The rotor shaft is also the output shaft of a 5000 rpm servo motor. Positions count from the mounting face, positive rearward, in mm.

- Output: 12 h6, tip at −30, keyway for a 4 x 4 key to DIN 6885; the outer 19 mm take a hub.
- Lip seal: for a 14 mm land; its lips run between −5.5 and −2.5.
- Front bearing: bore 15, from 0.5 to 9.5, located both ways. It is fitted from the output end.
- Rotor core with end rings: bore 16, from 15.48 to 41.62, pressed on from the rear.
- Rear bearing: bore 10, from 44 to 52, pushed forward by a spring.
- Encoder hub: bore 6, 4.5 deep, on a shim whose front face is at 56.5; pulled on by a central M3 x 8 screw.
- Loads: 2.2 N m; 200 N across the shaft at −20.75.
- Yearly need: 20,000.

Every seat is round, and each neighbour must pass the seats outside its own. So the diameters fall from an 18 mm collar toward both ends: 15, 14 and 12 mm forward; 16, 13, 10 and 6 mm rearward. The shaft is turned from C45 bar, and its seats are ground between centres. At the rear end, the straight mouth of an M3 hole would give the centre no seat, so it has a 60° countersink, 4 mm across.

The collar stops the front bearing at 9.5 mm and the core at 15.48 mm. A groove 14.3 mm across takes a standard circlip ahead of the bearing. The journals are 0.004 mm over nominal, for a light press fit. The core's seat is 16.04 mm over a straight knurl, which carries the torque.

A 2 mm radius joins the 12 mm end to the seal's land. Bending there is 200 × 12.25/170 = 14 MPa. At the circlip's groove it is 200 × 21.3/287 = 15 MPa, which the sharp corners raise about threefold, to 45 MPa. C45 bears some 250 MPa in rotating bending, so it is strong enough. But it is too soft for the seal: at 5000 rpm the lips rub at 3.7 m/s, which calls for 45 HRC, and plain C45 has 20 at most. So the seal's land is induction hardened to at least 45 HRC before it is ground. The hard band stops short of the circlip's groove, which starts 2 mm behind the lips, as sharp corners can crack in the quench. The keyway is 2.5 mm deep, 18.5 mm long and open at the tip. The rear end has an M3 thread, 7 mm deep; the countersink takes its first 0.9 mm, and leaves the hub's screw over 4 mm.

CAD program (FreeCAD, mm):

```python
"""Shaft."""

import math

import FreeCAD as App
import Part
from FreeCAD import Vector

LEAD_IN = 0.4
HUB_TAP = (3, 2.5, 7, 8.5)
FRONT_BEARING, FRONT_BEARING_AT = (15, 20.4, 21, 32, 9), 0.5
REAR_BEARING, REAR_BEARING_AT = (10, 15.1, 15.7, 26, 8), 44
SEAL_LAND = 14  # induction hardened to at least 45 HRC, then ground
RETAINER_AT = FRONT_BEARING_AT + FRONT_BEARING[4]
CLIP_T = 1
CLIP_GROOVE = 14.3
CLIP_PLAY = 0.05
CLIP_FLANKS = (FRONT_BEARING_AT - CLIP_T - CLIP_PLAY, FRONT_BEARING_AT + CLIP_PLAY)
SHAFT_D, SHAFT_OUT, NECK_R, NECK_AT = 12, 30, 2, -8.5
KEY_W, KEY_DEEP, KEY_L = 4, 2.5, 18.5
JOURNAL_AT, COLLAR_D, CORE_SEAT, SHOULDER_D, STUB_D, STUB_AT, SHAFT_END = -2.1, 18, 16, 13, 6, 56.5, 61
CORE_TIGHT, JOURNAL_TIGHT, STUB_PLAY, CENTRE_D = 0.04, 0.004, 0.01, 3  # the core's seat has a straight knurl
REAR_CENTRE_D = 4  # the 60 degree countersink in the mouth of the hub screw's hole, for grinding between centres
SHEET = 0.35
SHEETS = 66
STACK_AT = 17
STACK = SHEET * SHEETS  # the core without its end rings, gauged to within half a sheet
RING_T = 1.52
RING_AT = STACK_AT - RING_T


def lean(length, angle):
    return length * math.tan(math.radians(angle))


NECK_END = NECK_AT + math.sqrt(NECK_R ** 2 - (NECK_R - (SEAL_LAND - SHAFT_D) / 2) ** 2)
FRONT_JOURNAL, REAR_JOURNAL = FRONT_BEARING[0] + JOURNAL_TIGHT, REAR_BEARING[0] + JOURNAL_TIGHT
CORE_SEAT_END = STACK_AT + STACK + RING_T + 1
FRONT_STEPS = [(SHAFT_D, -SHAFT_OUT, NECK_AT), (SEAL_LAND, NECK_END, JOURNAL_AT), (FRONT_JOURNAL, JOURNAL_AT, RETAINER_AT), (COLLAR_D, RETAINER_AT, RING_AT)]
REAR_STEPS = [(STUB_D - STUB_PLAY, SHAFT_END, STUB_AT), (REAR_JOURNAL, STUB_AT, REAR_BEARING_AT), (SHOULDER_D, REAR_BEARING_AT, CORE_SEAT_END),
              (CORE_SEAT + CORE_TIGHT, CORE_SEAT_END, RING_AT)]


def contour(points):
    """An open contour through (radius, z) points."""
    return Part.makePolygon([Vector(r, 0, z) for r, z in points])


def turned(wire):
    """The solid of a closed half section, revolved about z."""
    return Part.Face(wire).revolve(Vector(0, 0, 0), Vector(0, 0, 1), 360)


def half_section(points, to_r=None):
    """A wire to revolve about z; to_r closes an open contour at that radius."""
    ends = [] if to_r is None else [(to_r, points[-1][1]), (to_r, points[0][1])]
    return contour([*points, *ends, points[0]])


def tapped_hole(d, drill, deep, drilled):
    """A blind tapped hole, down from z = 0."""
    return turned(half_section([(0, 0), (d / 2, 0), (d / 2, -deep), (drill / 2, -deep), (drill / 2, -drilled), (0, -drilled - 0.3 * drill)]))


def stepped(steps):
    """The half section of shaft steps, each with its lead-in."""
    points = []
    for d, start, end in steps:
        way = 1 if end > start else -1
        points += [(d / 2 - LEAD_IN, start), (d / 2, start + way * LEAD_IN), (d / 2, end)]
    return points


centre_hole = [(0, lean(CENTRE_D / 2, 60) - SHAFT_OUT), (CENTRE_D / 2, -SHAFT_OUT)]
outline = contour([(SEAL_LAND / 2, NECK_END), (SEAL_LAND / 2, JOURNAL_AT), *stepped(FRONT_STEPS[2:])[1:], *stepped(REAR_STEPS)[::-1],
                   (0, SHAFT_END), *centre_hole, *stepped(FRONT_STEPS[:1])])
neck_turn = math.acos(1 - (SEAL_LAND - SHAFT_D) / 2 / NECK_R)
neck = Part.Arc(Vector(SHAFT_D / 2, 0, NECK_AT),
                Vector(SHAFT_D / 2 + NECK_R * (1 - math.cos(neck_turn / 2)), 0, NECK_AT + NECK_R * math.sin(neck_turn / 2)),
                Vector(SEAL_LAND / 2, 0, NECK_END))
shaft = turned(Part.Wire(outline.Edges + [neck.toShape()]))

shaft = shaft.cut(turned(half_section([(CLIP_GROOVE / 2, z) for z in CLIP_FLANKS], COLLAR_D)))

key_y = SHAFT_D / 2 - KEY_DEEP
key_end = KEY_L - SHAFT_OUT
key_sides = Part.makePolygon([
    Vector(-KEY_W / 2, key_y, key_end - KEY_W / 2),
    Vector(-KEY_W / 2, key_y, -SHAFT_OUT - KEY_L),
    Vector(KEY_W / 2, key_y, -SHAFT_OUT - KEY_L),
    Vector(KEY_W / 2, key_y, key_end - KEY_W / 2),
])
key_round = Part.Arc(Vector(KEY_W / 2, key_y, key_end - KEY_W / 2),
                     Vector(0, key_y, key_end),
                     Vector(-KEY_W / 2, key_y, key_end - KEY_W / 2))
keyway = Part.Face(Part.Wire(key_sides.Edges + [key_round.toShape()])).extrude(Vector(0, KEY_W, 0))
shaft = shaft.cut(keyway)

shaft = shaft.cut(tapped_hole(*HUB_TAP).translated(Vector(0, 0, SHAFT_END)))
shaft = shaft.cut(turned(half_section([(0, SHAFT_END - lean(REAR_CENTRE_D / 2, 60)), (REAR_CENTRE_D / 2, SHAFT_END), (0, SHAFT_END)])))

result = shaft
Part.show(result)
```
